A robot's hollow base is open underneath, where its waist motor is fitted. This part closes the opening against dust and floor water, and comes off for service before the robot is set on its floor plate. The datum is the waist axis.

- It lies in a rebate 4.5 mm deep. The rebate's outline joins a circle of 119 mm radius to a rectangle 196 mm wide that ends 215 mm behind the axis. Outer corners have 12 mm radius, inner ones 25 mm.
- A rubber gasket, 0.85 mm thick when squeezed, lies between.
- Eight M3 threads, 6 mm deep: four at 112 mm radius, 22.5° and 67.5° to each side of straight ahead, and four at 90 and 195 mm behind the axis, 91 mm to each side.
- Nothing may stand below the base's foot.
- It carries no load but its own weight.
- 200 a year.

Nothing may project, so the rebate sets the thickness. With 0.85 mm of gasket, 3.65 mm remain. A 3 mm sheet lies 0.65 mm above the floor plane.

Countersunk screws keep the heads flush. Their cones are about 1.7 mm deep, so 3 mm of metal leaves a straight hole below them.

I choose 5052 aluminium, which stands damp and is light to hold overhead while the screws go in. It is laser cut, countersunk and painted. The plate has no bends or ribs, as it carries only itself.

The outline follows the rebate with 0.5 mm of play all round, which allows for paint and for the milled corners. The eight holes are 3.4 mm wide, which leaves each screw 0.2 mm to either side. The cones still pull toward their own centres, so a thread that is 0.2 mm out of place lifts its head by about 0.2 mm. The 0.65 mm above the floor plane takes that.

I bed the gasket in a thin film of non-hardening flange sealant on both faces. Dry, it would not surely keep water out at the back, where no screw holds the edge for 182 mm. In sheet this thin, a screw's squeeze on the rubber dies out some 70 to 90 mm away, and the middle of that edge lies 91 mm from either screw. There the sealant fills what the rubber doesn't press shut. The two films add about 0.1 mm, which the 0.65 mm above the floor plane also takes. The sealant stays soft, so the cover still comes off for service: with its screws out, a push from inside, through the opening behind the base's connector panel, frees it.

CAD program (CadQuery, mm):

```python
"""Floor cover, drawn upside down: z = 0 lies on the gasket, and z = 3 faces the floor. The origin is on the waist axis, and x points behind it."""

import math
import cadquery as cq

CLEARANCE = {3: 3.4, 4: 4.5, 5: 5.5, 6: 6.6, 8: 9, 10: 11, 12: 13.5}
COUNTERSINK = 2.24  # ISO 10642: head over thread diameter


def circle(pcd, count, start=0):
    turns = [math.radians(start + 360 * k / count) for k in range(count)]
    return [(pcd / 2 * math.cos(t), pcd / 2 * math.sin(t)) for t in turns]


PLATE_R = 12
COVER_T = 3
FLOOR_R = 119
FLOOR_W = 196
FLOOR_BACK = 215
FLOOR_PLAY = 0.5
FLOOR_SPOTS = circle(224, 8, 22.5)[2:6] + [(x, y) for x in (90, 195) for y in (-91, 91)]  # none holds the middle of the back edge, so the gasket is bedded in sealant

back = (
    cq.Workplane("XY")
    .box(FLOOR_BACK - FLOOR_PLAY, FLOOR_W - 2 * FLOOR_PLAY, COVER_T, centered=(False, True, False))
    .edges("|Z")
    .fillet(PLATE_R)
)

cover = (
    cq.Workplane("XY")
    .circle(FLOOR_R - FLOOR_PLAY)
    .extrude(COVER_T)
    .union(back)
    .edges("|Z")
    .edges("<X")
    .fillet(25)
)

cover = (
    cover.faces(">Z")
    .workplane(origin=(0, 0, COVER_T))
    .pushPoints(FLOOR_SPOTS)
    .cskHole(CLEARANCE[3], COUNTERSINK * 3, 90)
)

result = cover
```
